This is the outer wall of the box in which a harvester's chain saw parks. All positions count from the saw's axis: y across, with the stem on the negative side, and z up.

The parked bar and chain reach 640 mm from the axis at 116.5° from +y, and are up to 105 mm wide over the cutters. A 400 mm stem, centred at (−405, −16), must pass the open side.

Two sheets meet your inner face and will be welded to it. The roof's top is at z = 662, from y = −540 to −159. The folded side sheet runs through (−165, 652), (−13, 412), (205, −8), (133, −104) and (−49, −104), and is 6 mm thick outside that line.

With the guard in place, a mechanic must reach an M8 socket screw on the axis, four M6 socket screws on a 70 mm circle at 45°, and two M12 hexagon screws 120 and 156 mm along the parked bar. The wall scrapes on stumps and trunks. We build 12 a year.

The wall must cover the saw, survive scraping and still let tools in. A flat plate of 450 HB wear steel, 6 mm thick, resists the abrasion. It is cut to outline with all its holes in one go.

The far and lower edges follow the folded side sheet and stand a few millimetres outside it, which leaves a ledge for a fillet weld. The top edge ends level with the roof. On the stem's side a straight slanting edge runs from (−542, 663) to (−60, −118). It hides the parked bar and stays 40 mm clear of a 400 mm stem.

The tool holes are only as large as the tools need, to keep chips and branches out: 20 mm on the axis, four of 14 mm for the M6 key, and two of 28 mm for a socket on the M12 heads. There is also a 30 × 16 mm slot over the parked bar.

The model, in build123d:

```python
"""Saw guard. The brief's y and z are x and y here, and the saw's axis is at SAW_AT, not at the origin. The inner face is at z = 0."""

import math
from build123d import *

SAW_AT = (405, -530)
SAW_PARK = 116.5
GUARD_T = 6
RING_PCD = 70
BAR_BOLTS = (120, 156)


def polar(r, angle, centre=(0, 0)):
    return (centre[0] + r * math.cos(math.radians(angle)), centre[1] + r * math.sin(math.radians(angle)))


def outline(*corners):
    """A face through corners (x, y), or (x, y, radius) where the corner is rounded."""
    ends, edges = [], []
    for before, here, after in zip(corners[-1:] + corners[:-1], corners, corners[1:] + corners[:1]):
        p = Vector(*here[:2])
        a, b = (Vector(*before[:2]) - p).normalized(), (Vector(*after[:2]) - p).normalized()
        half, r = math.radians(a.get_angle(b)) / 2, here[2] if len(here) > 2 else 0
        ends.append((p + a * r / math.tan(half), p + b * r / math.tan(half)))
        if r:
            edges.append(Edge.make_three_point_arc(ends[-1][0], p + (a + b).normalized() * (r / math.sin(half) - r), ends[-1][1]))
    edges += [Edge.make_line(a[1], b[0]) for a, b in zip(ends, ends[1:] + ends[:1]) if (a[1] - b[0]).length > 1e-6]
    return upward(edges)


def upward(edges):
    face = Face(Wire.combine(edges)[0])
    return face if face.normal_at().Z > 0 else -face


def holes(d, *spots):
    with Locations(*spots):
        Circle(d / 2, mode=Mode.SUBTRACT)


def ring_of(count, d, start=0, centre=(0, 0)):
    return [polar(d / 2, start + 360 * k / count, centre) for k in range(count)]


RING_BOLTS = ring_of(4, RING_PCD, 45)

with BuildPart() as guard:
    with BuildSketch():
        add(outline((-137, 133, 4), (345, -648, 25), (545, -648, 40), (626, -540, 40), (405, -110, 100), (252, 133, 4)))
        with Locations((300, -287)):
            SlotOverall(30, 16, rotation=90, mode=Mode.SUBTRACT)
        holes(20, SAW_AT)  # keys and a socket reach the sprocket's, the ring's and the bar's screws through these
        holes(14, *[(SAW_AT[0] + y, SAW_AT[1] + z) for y, z in RING_BOLTS])
        holes(28, *[polar(u, SAW_PARK, SAW_AT) for u in BAR_BOLTS])
    extrude(amount=GUARD_T)

result = guard.part
```
